Hold two M12 inductive switches that tell a lifting robot whether its lift is fully up or fully down. They look sideways at a steel rod, 10 mm thick and 24 mm high, that rises and falls with the lift. Take the top of a machined floor pad as z 0 and the rod's outer face as y 0, with y pointing away from the rod: the switch axes lie at z 20 and z 73.3, one above the other, with their faces at y 5. The switches are 30 mm long and each comes with two nuts, 18 mm across flats and 6 thick. The pad is 26 mm wide and runs from y −25 to 21, with two M4 threads 13 mm apart at y −17, on the far side of the rod, whose lowest edge comes down to z 18.5. Loads are only the switches' 25 g each and the shaking of a vehicle on concrete; 1,000 a year.

The threads and the switches lie on opposite sides of the rod, so the shape is an L: a foot that passes under the rod and a wall outside it. I cut it from 3 mm S355 by laser, bend it once and zinc plate it. It is 26 mm wide, like the pad.

The wall's inner face stands at y 18. A switch clamped there by a nut on each side has its face 13 mm in front, and the nuts set the 5 mm gap to the rod, so the bend needs no special accuracy.

The two holes are 12.5 mm. The lower one lies 17 mm above the foot's upper face. A nut is 20.8 mm across its corners and so reaches down to 6.6 mm, just above the 6 mm bend radius, and sits on flat metal. Foot and screw heads together rise about 7 mm, well under the rod.

CAD program (CadQuery, mm):

```python
"""Switch bracket: x is the brief's y plus 138, and z is the brief's z plus 57."""

import cadquery as cq

STROKE = 64.5
LOWER_Z = 55
UPPER_Z = 184.5
ROD_T = 10
ROD_W = 24
TIE_Y = 128
SENSOR_PAD_Z = 57
SENSOR_GAP = 5
BRACKET_T = 3
CLEARANCE = {3: 3.4, 4: 4.5, 5: 5.5, 6: 6.6, 8: 9}
KNEE_Z = (LOWER_Z + UPPER_Z) / 2
KNEE_LOW_Z = KNEE_Z - STROKE / 2
SENSOR_Y, SENSOR_Z = TIE_Y + ROD_T + SENSOR_GAP, (KNEE_LOW_Z - ROD_W / 2 + 1.5, KNEE_Z + ROD_W / 2 - 1.5)  # the left tie rod's edges reach the lift switches 3 before each end
SENSOR_FEET = [(SENSOR_Y - 22, -6.5), (SENSOR_Y - 22, 6.5)]
SENSOR_WALL_Y = SENSOR_Y + 13
WIDTH = 26
BEND_R = 2 * BRACKET_T

foot_end = SENSOR_Y - 29
wall_top = SENSOR_Z[1] + 12
pad_top = SENSOR_PAD_Z + BRACKET_T
wall_back = SENSOR_WALL_Y + BRACKET_T
bend_x = SENSOR_WALL_Y - BEND_R
bend_z = pad_top + BEND_R

# Both faces of a bent sheet, with their inner and outer radii.
bracket = (
    cq.Workplane("XZ")
    .moveTo(foot_end, SENSOR_PAD_Z)
    .lineTo(bend_x, SENSOR_PAD_Z)
    .tangentArcPoint((wall_back, bend_z), relative=False)
    .lineTo(wall_back, wall_top)
    .lineTo(SENSOR_WALL_Y, wall_top)
    .lineTo(SENSOR_WALL_Y, bend_z)
    .tangentArcPoint((bend_x, pad_top), relative=False)
    .lineTo(foot_end, pad_top)
    .close()
    .extrude(WIDTH / 2, both=True)
)

foot_holes = (
    cq.Workplane("XY", origin=(0, 0, SENSOR_PAD_Z))
    .pushPoints(SENSOR_FEET)
    .circle(CLEARANCE[4] / 2)
    .extrude(BRACKET_T)
)

switch_holes = (
    cq.Workplane("YZ", origin=(SENSOR_WALL_Y, 0, 0))
    .pushPoints([(0, z) for z in SENSOR_Z])
    .circle(12.5 / 2)
    .extrude(BRACKET_T)
)

result = bracket.cut(foot_holes).cut(switch_holes)
```
